- Two of these join a roller chain's ends in a connecting link; 100,000 are needed a year.
- Positions run forward along the axis from the rear plate's back face.
- Rear plate, 0 to 5.6 mm: hole 12.62 mm, 13.2 mm at its back mouth. The pin must not turn in it, nor slide under 1 kN.
- Chain bushing, between the plates: bore 12.74 mm or more, for a 12.70 mm journal. It swings 21° under load, oiled but open to grit.
- Front plate, 43.2 to 48.8 mm: hole 12.78 mm, fitted by hand.
- A split cotter, 3.05 mm thick at most, crosses the pin in front of that plate and leaves it 0.2 to 0.8 mm of play.
- Pull: 26.15 kN at each plate, pulsating, on a lever of up to 6.6 mm to the bushing's load.
- The chain case allows 11 mm beyond either plate.

The journal needs a hard skin and the bending a tough core: 26,150 × 6.6/201.1 = 858 MPa at the surface. Case-hardened 20MnCr5 gives 58 HRC outside and about 37 HRC within.

At 100,000 a year the pin is cold-headed from wire, drilled while soft, hardened, softened again at the tail alone and ground centreless. That suits one plain diameter of 12.70 mm, which is also 0.08 tight in the rear plate.

The tail stands 2 mm behind that plate and stays free of the case. Its 12° taper leads it into the hole. At 58 HRC it would crack under the staking blows, so induction heat first brings these 2 mm down to about 30 HRC; the journal, from 5.6 mm on, must stay hard. Once it is pressed in, two crossed blows leave four facets, whose lips reach 13.3 mm across and lock it.

The cotter's hole is 3.6 mm, centred at 50.6 mm, so the front plate has 0.3 mm of play, or 0.6 mm once the cotter shifts. Its mouths are opened to 4.2 mm. Beyond it, 4.2 mm of steel backs the cotter, and a 1.2 mm round on the tip helps the pin into the bushing.

The part in build123d (millimetres):

```python
"""Pin. The pin as staked: two crossed blows leave four facets, each with a small lip."""

from build123d import *

PIN_D = 12.7  # runs in the bushings
GAP = 37.6  # between the plates, over inner links 37.18 wide
PLATE_T = 5.6
TIP = 7.8  # proud of the cover plate
TIP_R = 1.2
TAIL = 2  # proud of the fixed plate
LEAD_L, LEAD_ANGLE = 1, 12  # taper that leads the tail into the fixed plate
STAKE_LAND = 9  # square left between two crossed stakes
STAKE_ANGLE = 20  # slope of the stakes' facets
LIP, LIP_R = 0.3, 5  # bulge that each facet raises on the tail's rim
CROSS_HOLE_D = 3.6  # takes an ASME B18.8.1 cotter pin of 1/8 in
CROSS_SINK_D = 4.2
END_PLAY = 0.3  # between cover plate and cotters
COTTER_D = 3
STACK = 2 * PLATE_T + GAP
PIN_L = TAIL + STACK + TIP
CROSS_HOLE_AT = STACK + END_PLAY + COTTER_D / 2  # from the back of the fixed plate


def plain_pin():
    """The pin before staking, along z; z = 0 is the back of the fixed plate."""
    with BuildPart() as pin:
        with BuildSketch(Plane.XY.offset(LEAD_L - TAIL)) as shank:
            Circle(PIN_D / 2)
        extrude(amount=PIN_L - LEAD_L)
        extrude(shank.sketch, amount=-LEAD_L, taper=LEAD_ANGLE)
        fillet(pin.edges().sort_by(Axis.Z)[-1], TIP_R)
        with Locations(*[Plane((side * PIN_D / 2, 0, CROSS_HOLE_AT), z_dir=(side, 0, 0)) for side in (1, -1)]):
            CounterSinkHole(CROSS_HOLE_D / 2, CROSS_SINK_D / 2, PIN_D / 2, 90)
    return pin.part


with BuildPart() as pin:
    add(plain_pin())
    with BuildSketch():
        with PolarLocations(PIN_D / 2 + LIP - LIP_R, 4):
            Circle(LIP_R)
    extrude(amount=-TAIL)
    facet = Location((STAKE_LAND / 2, 0, -TAIL), (0, -STAKE_ANGLE, 0))
    for turn in range(0, 360, 90):
        split(bisect_by=Plane(Rot(Z=turn) * facet))

result = pin.part
```
